A spindle motor hangs from this piece, which also holds its front bearing. 3,000 a year. Datum: mounting face, z rearward; all bolts lie on the diagonals.
- Machine: pilot 230 h7, 5 high; four 15 mm holes on 265 for M12 nuts; corners within 300. A 200 mm pulley hub runs at z = 0.
- Seal 80 x 8 from z = 2, on a 60 mm shaft. Bearing 130 x 31 from z = 15, clamped by a 160 mm retainer with four M6 screws on 145, from the front, each head on a bonded seal 11 mm across and 1 mm thick, which keeps the mist out of its hole.
- Stator at z = 70: 260 across flats 152 wide; spigot 232 x 5; four M10 bolts on 262, reaching z = 55; end turns between radii 83 and 109, to z = 25.
- Eight air ducts with corners (45, 113), (79, 93), (92, 106), (74, 124), (45, 124), mirrored about both axes and both diagonals. Air enters behind the flange.
- Load: 6.7 kN at the bearing, 168 N m. Coolant mist.

The bearing's load, the pilot and the stator's seat must stay in line, so one stiff piece carries them all. Cast iron damps well and grows with the bearing; sand cores form the air ways.

The flange is 20 mm thick, milled to 18 where the nuts sit. Behind it each corner opens as a window to z = 52. That lets air into two ducts and leaves 34 mm to start a nut on its stud. A wall about 6 mm thick keeps this air out of the winding's room. Between window and stator, 18 mm of iron takes the M10 threads.

The hub is 160 mm across, to match the retainer. It ends at z = 47, and the bearing seats against a shoulder at z = 15. Pressure in the bore is only 6,700 / (130 × 31) = 1.7 MPa.

Inside the pilot the face is sunk 2 mm, and the M6 heads sit in counterbores down to z = 10, so the pulley's hub runs clear. Cut edges that a hand meets are broken 0.5 mm. The windows' cast outer rims are drawn sharp, though fingers pass them to reach the nuts; they must be broken 0.5 mm too when the casting is fettled.

The model, in CadQuery:

```python
"""Front bracket."""

import math
import cadquery as cq

BODY = 260  # across flats
BODY_FLAT = 152  # width of each flat
BODY_EDGE_R = 15
DRAFT = 1
EDGE_BREAK = 0.5  # on the cut edges that a hand meets
FRONT_LENGTH = 70
FLANGE_THICK = 20
FLANGE_CORNERS = 298  # 300 on the standard flange, which the lathe can't swing
PILOT_D = 230
PILOT_HIGH = 5
PILOT_INSIDE = 210
MOUNT_CIRCLE = 265
MOUNT_HOLE = 15
MOUNT_SEAT, MOUNT_SEAT_D, MOUNT_SEAT_CIRCLE = 18, 70, 309  # milled behind each hole for its washer
DISH_D, DISH_DEEP = 206, 2  # a pulley's hub runs clear of it, the seal and the screw heads
DUCT_R = 122  # inner side of the eight air ducts
DUCT_WALL = 6
DUCT_FROM = 45  # from the middle of a flat
DUCT_RIB = 20  # between the two ducts of a corner
DUCT_CORNER = 4
TIE_CIRCLE = 262
SPIGOT_D = 232
SPIGOT_HIGH = 5
ROOM_R = 113  # round the end turns
FRONT_BEARING = (60, 130, 31, 82, 108, 2.1)
FRONT_BEARING_Z = 15
FRONT_BEARING_END = FRONT_BEARING_Z + FRONT_BEARING[2]
SEAL_OD, SEAL_WIDTH, SEAL_LIP_D = 80, 8, 66  # greased, its spring toward the machine's oil; for a dry belt drive the spring is taken out
SEAL_SEAT = DISH_DEEP + SEAL_WIDTH
GREASE_ROOM_D, GREASE_ROOM_Z = 116, 12
RETAINER_OD = 160
RETAINER_CIRCLE = 145
RETAINER_SINK = 10
RETAINER_SINK_D = 12
FRONT_STOCK = 3
FRONT_PARTING = 5
FRONT_WALL = 14
FRONT_HUB_END = FRONT_BEARING_END + 1
WINDOW_END, WINDOW_R, WINDOW_LEDGE = 52, 118, 40  # air inlets, long enough to pass an M12 nut over its stud
CLEAR = {3: 3.4, 4: 4.5, 5: 5.5, 6: 6.6, 8: 9}


def polar(radius, degrees):
    return radius * math.cos(math.radians(degrees)), radius * math.sin(math.radians(degrees))


def corners(circle):
    """Four places on a bolt circle, on the diagonals."""
    return [polar(circle / 2, 45 + 90 * k) for k in range(4)]


def profile(points):
    """A flat outline through points (x, y) or (x, y, corner radius)."""
    sketch = cq.Sketch().polygon([p[:2] for p in [*points, points[0]]])
    for x, y, *radius in points:
        if radius:
            sketch = sketch.vertices(cq.selectors.NearestToPointSelector((x, y, 0))).fillet(radius[0]).reset()
    return sketch


def turned(points):
    """A round piece, its half section through points (r, z) or (r, z, corner radius)."""
    return cq.Workplane("XZ").placeSketch(profile(points)).revolve(360, (0, 0, 0), (0, 1, 0))


def body_points(inset=0):
    a, b, r = BODY / 2 - inset, BODY_FLAT / 2 - inset * math.tan(math.pi / 8), BODY_EDGE_R - inset
    return [(a, b, r), (b, a, r), (-b, a, r), (-a, b, r), (-a, -b, r), (-b, -a, r), (b, -a, r), (a, -b, r)]


def duct_points():
    """The outlines of the eight air ducts."""
    b, a = body_points(DUCT_WALL)[1][:2]
    rib, along = DUCT_RIB / math.sqrt(2), math.sqrt(2 * DUCT_R**2 - DUCT_RIB**2 / 2)
    one = [(DUCT_FROM, math.sqrt(DUCT_R**2 - DUCT_FROM**2)), ((along - rib) / 2, (along + rib) / 2), ((a + b - rib) / 2, (a + b + rib) / 2), (b, a), (DUCT_FROM, a)]
    pair = [one, [(y, x) for x, y in reversed(one)]]
    return [[(x * c - y * s, x * s + y * c, DUCT_CORNER) for x, y in duct] for c, s in ((1, 0), (0, 1), (-1, 0), (0, -1)) for duct in pair]


def front_window():
    """One corner's air inlet behind the flange."""
    far, side = WINDOW_LEDGE + BODY / 2, math.sqrt(WINDOW_R**2 - WINDOW_LEDGE**2)
    return (
        cq.Workplane("XY", origin=(0, 0, FLANGE_THICK))
        .moveTo(WINDOW_LEDGE, side)
        .threePointArc(polar(WINDOW_R, 45), (side, WINDOW_LEDGE))
        .lineTo(far, WINDOW_LEDGE)
        .lineTo(far, far)
        .lineTo(WINDOW_LEDGE, far)
        .close()
        .extrude(WINDOW_END - FLANGE_THICK)
        .edges("|Z").sort(lambda e: e.Center().Length)[:2].fillet(5)
        .faces("<Z").edges().fillet(2)
    )


def flange_outline():
    """The flange at the mould's parting."""
    return cq.Sketch().rect(BODY, BODY).circle(FLANGE_CORNERS / 2, mode="i").vertices().fillet(6).reset()


def front_bracket_pattern():
    """The casting with its stock, before the air ways are cored."""
    s, rear, hub_end = FRONT_STOCK, FRONT_LENGTH + FRONT_STOCK, FRONT_HUB_END + FRONT_STOCK
    hub_r, bore_r = RETAINER_OD / 2, FRONT_BEARING[1] / 2 - s
    flange = cq.Workplane("XY").placeSketch(flange_outline())
    behind = flange.extrude(FLANGE_THICK - FRONT_PARTING, taper=DRAFT).translate((0, 0, FRONT_PARTING))
    ahead = flange.extrude(FRONT_PARTING + s, taper=DRAFT).mirror("XY").translate((0, 0, FRONT_PARTING))
    body = (
        cq.Workplane("XY", origin=(0, 0, FLANGE_THICK))
        .placeSketch(profile(body_points(0.5)))
        .extrude(rear - FLANGE_THICK, taper=DRAFT)
    )
    pilot = turned([(0, -s), (PILOT_D / 2 + s + 0.5, -s), (PILOT_D / 2 + s, -s - PILOT_HIGH), (0, -s - PILOT_HIGH)])
    # the dish inside the pilot, the cored bore, and the room for the end turns
    inside = turned([
        (0, -s - PILOT_HIGH), (PILOT_INSIDE / 2 + 1, -s - PILOT_HIGH), (PILOT_INSIDE / 2 - 2, 0, 4), (SEAL_LIP_D / 2 - s + 0.3, 0), (SEAL_LIP_D / 2 - s, FRONT_PARTING),
        (SEAL_LIP_D / 2 - s + 0.5, FRONT_BEARING_Z + s), (bore_r - 1, FRONT_BEARING_Z + s, 3), (bore_r, hub_end), (hub_r, hub_end),
        (hub_r + 1.2, FRONT_WALL, 5), (ROOM_R - 1.7, FRONT_WALL, 5), (ROOM_R, rear), (0, rear)])
    return behind.union(ahead).union(body).union(pilot).cut(inside)


def front_bracket_casting():
    casting, window = front_bracket_pattern(), front_window()
    for k in range(4):
        casting = casting.cut(window.rotate((0, 0, 0), (0, 0, 1), 90 * k))
    for duct in duct_points():
        casting = casting.cut(cq.Workplane("XY", origin=(0, 0, WINDOW_END)).placeSketch(profile(duct)).extrude(FRONT_LENGTH))
    return casting


def front_bore_outline():
    """The stepped bore from the hub's face to the lip behind the seal."""
    bore = FRONT_BEARING[1] / 2
    return [(bore + 1, FRONT_HUB_END), (bore, FRONT_HUB_END - 1), (bore, FRONT_BEARING_Z), (GREASE_ROOM_D / 2, FRONT_BEARING_Z), (GREASE_ROOM_D / 2, GREASE_ROOM_Z),
            (SEAL_LIP_D / 2, GREASE_ROOM_Z), (SEAL_LIP_D / 2, SEAL_SEAT - 1)]


def seal_bore_outline():
    """The dish inside the pilot, and the seal's bore in its floor."""
    mouth, dish = PILOT_INSIDE / 2 + EDGE_BREAK, DISH_D / 2
    return [(mouth, -PILOT_HIGH), (dish, mouth - dish - PILOT_HIGH), (dish, DISH_DEEP), (SEAL_OD / 2 + 0.4, DISH_DEEP), (SEAL_OD / 2, DISH_DEEP + 1), (SEAL_OD / 2, SEAL_SEAT)]


def nut_seat():
    """What is milled away behind a mounting hole; the edge of its step is broken."""
    r, top = MOUNT_SEAT_D / 2, FLANGE_THICK + 4
    return turned([(0, MOUNT_SEAT), (r, MOUNT_SEAT), (r, FLANGE_THICK - EDGE_BREAK), (r + EDGE_BREAK, FLANGE_THICK), (r + EDGE_BREAK, top), (0, top)])


def retainer_hole():
    """A retainer screw's hole, sunk for its head from the dish; the edge is broken."""
    r, sink = CLEAR[6] / 2, RETAINER_SINK_D / 2
    return turned([(0, DISH_DEEP), (sink + EDGE_BREAK, DISH_DEEP), (sink, DISH_DEEP + EDGE_BREAK), (sink, RETAINER_SINK), (r, RETAINER_SINK), (r, FRONT_HUB_END), (0, FRONT_HUB_END)])


spigot, pilot, seat = SPIGOT_D / 2, PILOT_D / 2, FRONT_LENGTH - SPIGOT_HIGH - 1
bracket = front_bracket_casting()
# turned: flange face, pilot, dish and seal's bore; then the stator's seat, the hub's face and the bearing's bore
bracket = bracket.cut(turned([(0, -PILOT_HIGH), *seal_bore_outline(), (0, SEAL_SEAT)]))
bracket = bracket.cut(turned([(BODY, 0), (pilot, 0), (pilot, 1 - PILOT_HIGH), (pilot - 1, -PILOT_HIGH), (0, -PILOT_HIGH), (0, -20), (BODY, -20)]))
bracket = bracket.cut(turned([(BODY, FRONT_LENGTH), (spigot + 0.5, FRONT_LENGTH), (spigot, FRONT_LENGTH - 0.5), (spigot, seat), (ROOM_R - 10, seat), (ROOM_R - 10, FRONT_HUB_END),
                              *front_bore_outline(), (0, SEAL_SEAT - 1), (0, 90), (BODY, 90)]))
bracket = bracket.cut(cq.Workplane("XY").pushPoints(corners(MOUNT_CIRCLE)).circle(MOUNT_HOLE / 2).extrude(FLANGE_THICK + 3))
for x, y in corners(MOUNT_SEAT_CIRCLE):
    bracket = bracket.cut(nut_seat().translate((x, y, 0)))
# broken edges: the rims and holes of the flange's face and of the nuts' seats
for z, step in ((0, pilot), (MOUNT_SEAT, MOUNT_SEAT_D / 2)):
    level = bracket.faces("|Z").filter(lambda f: abs(f.Center().z - z) < 0.1)
    bracket = level.edges().filter(lambda e: e.geomType() != "CIRCLE" or abs(e.radius() - step) > 0.1).chamfer(EDGE_BREAK)
bracket = bracket.cut(
    cq.Workplane("XY", origin=(0, 0, FRONT_LENGTH)).pushPoints(corners(TIE_CIRCLE)).circle(10 / 2).extrude(-(FRONT_LENGTH - WINDOW_END + 1))  # M10
)
for x, y in corners(RETAINER_CIRCLE):
    bracket = bracket.cut(retainer_hole().translate((x, y, 0)))

result = bracket
```
